Two identical gear wheels, 200,000 a year, serve the second and third reductions of a small greased gearbox. Each is driven by a 12-tooth pinion 7.2 mm away, module 0.3, pressure angle 20°, profile shift +0.3, and must turn at a third of its speed. The wheel sits tight on a spigot 2.83 mm across and 1.3 mm long, against a shoulder, and at least 0.2 mm of the spigot must stay free as a thrust face. The harder-worked wheel carries 30 mN m running and 0.14 N m in a jam, in both directions.

A third of the speed at 7.2 mm centres gives 36 teeth: 0.3 × (12 + 36) / 2 = 7.2. The profile shift is -0.3, which balances the pinion's and keeps that distance. The tip diameter becomes 11.22 mm.

The spigot allows at most 1.1 mm of width. I take 1 mm, which leaves 0.3 mm free. The running tooth force is 30 / 5.4 = 5.6 N, and the flanks see 600 to 700 MPa. Plain C45 endures about 500, so the wheel is 42CrMo4, bought quenched and tempered, which endures about 750. It is turned, reamed and hobbed in that state, so no later hardening distorts it. In a jam the roots see roughly 290 MPa.

The 2.8 mm bore is 0.03 mm tight on the spigot, with a lead-in at one end for pressing. Each tooth is 0.02 mm thinner than nominal, for backlash.

CAD program (CadQuery, mm):

```python
"""Middle wheel."""

import math
import cadquery as cq


def polar(radius, angle):
    return (radius * math.cos(math.radians(angle)), radius * math.sin(math.radians(angle)))


EDGE = 0.15  # lead-in on small round pieces
PRESSURE_ANGLE = 20
TOOTH_DEPTH, ROOT_ROUND = 2.25, 0.3  # in modules
THINNING = 0.02  # off each tooth, for backlash


def mesh(module, pinion_teeth, wheel_teeth, shift):
    """Pinion and wheel, each as (module, teeth, shift)."""
    return (module, pinion_teeth, shift), (module, wheel_teeth, -shift)


def tip_d(gear):
    module, teeth, shift = gear
    return module * (teeth + 2 + 2 * shift)


MIDDLE_MESH = mesh(0.3, 12, 36, shift=0.3)  # the second and the third
SMALL_SEAT = 2.8
MIDDLE_WHEEL = (MIDDLE_MESH[1], 1, SMALL_SEAT)  # gear, width, bore


def tooth_outline(gear):
    """Involute spur teeth, the first one on +x."""
    module, teeth, shift = gear
    pressure = math.radians(PRESSURE_ANGLE)
    pitch_r = module * teeth / 2
    base_r = pitch_r * math.cos(pressure)
    tip_r = tip_d(gear) / 2
    root_r = tip_r - TOOTH_DEPTH * module
    foot_r = root_r + ROOT_ROUND * module
    start_r = max(base_r, foot_r)
    middle_r = (start_r + tip_r) / 2
    thickness = module * (math.pi / 2 + 2 * shift * math.tan(pressure)) - THINNING
    step = 360 / teeth

    def flank(radius, tooth, side):
        roll = math.acos(min(base_r / radius, 1))
        half = thickness / (2 * pitch_r) + math.tan(pressure) - pressure - math.tan(roll) + roll
        return polar(radius, tooth * step + side * math.degrees(half))

    outline = cq.Workplane("XY").moveTo(*flank(foot_r, 0, -1))
    for tooth in range(teeth):
        if foot_r < base_r:
            outline = outline.lineTo(*flank(base_r, tooth, -1))
        outline = (
            outline.threePointArc(flank(middle_r, tooth, -1), flank(tip_r, tooth, -1))
            .threePointArc(polar(tip_r, tooth * step), flank(tip_r, tooth, 1))
            .threePointArc(flank(middle_r, tooth, 1), flank(start_r, tooth, 1))
        )
        if foot_r < base_r:
            outline = outline.lineTo(*flank(foot_r, tooth, 1))
        outline = outline.threePointArc(
            polar(root_r, (tooth + 0.5) * step), flank(foot_r, tooth + 1, -1)
        )
    return outline.close()


gear, width, bore = MIDDLE_WHEEL

result = (
    tooth_outline(gear)
    .extrude(width)
    .faces(">Z")
    .workplane(origin=(0, 0, width))
    .cskHole(bore, bore + 2 * EDGE, 90)
)
```
